A meter box has a conduit opening in its roof. Where no conduit comes in from above, this part closes it against rain.
- Datum: the roof's top face, at the centre of the opening.
- The opening has a raised rim, 2 mm high, 56 mm across at its foot and 52 at its top.
- Round the rim lies a foam ring, 82 mm outside, 57 mm bore, 1.5 mm thick when free. It seals when squeezed by about a third.
- Four M5 threads sit on a 66 mm square. Their heads, 10 mm across, stand 1 mm above the roof and stop the part there.
- Load: only the four screws' clamping.
- Outdoors for the life of the box; 4,000 a year.

The four thread heads hold the plate 1 mm above the roof, so the 1.5 mm foam is squeezed by a third however hard the screws are turned. But the opening's rim is 2 mm high, and a flat plate would land on it first. The middle is therefore pressed up into a crown 2 mm high, which clears the rim's top by 1 mm.

Under the plate the crown's hollow is 62 mm wide. The flat round it presses on the foam from there to its 82 mm edge, a band 10 mm wide.

The plate is 84 mm square, just enough to cover the foam, with 8 mm corner radii. Its 5.5 mm holes for the M5 screws keep 6 mm of metal to the edge. It is pierced, crowned and blanked from 1.5 mm galvanised steel, then tumbled and powder coated.

The model, in CadQuery:

```python
"""Hub plate, drawn upside down: z = 0 is the top of its flat, 2.5 mm above the roof, and +z points down to the roof."""

import cadquery as cq

T = 1.5
HUB = 84
HUB_SCREWS = 66
HUB_CROWN = 58
HUB_H = 2
CLEAR_M5 = 5.5


def emboss(plate, d, h):
    """Boss pressed out of a plate on z = 0, toward -z."""
    boss = (
        cq.Workplane("XZ")
        .polyline([(0, -h), (d / 2, -h), (d / 2 + h, 0), (0, 0)])
        .close()
        .revolve(360, (0, 0, 0), (0, 1, 0))
    )
    return plate.union(boss).cut(boss.translate((0, 0, T)))


plate = (
    cq.Workplane("XY")
    .box(HUB, HUB, T, centered=(True, True, False))
    .edges("|Z")
    .fillet(8)
    .faces(">Z")
    .workplane(origin=(0, 0, T))
    .rarray(HUB_SCREWS, HUB_SCREWS, 2, 2)
    .hole(CLEAR_M5)
)

result = emboss(plate, HUB_CROWN, HUB_H)
```
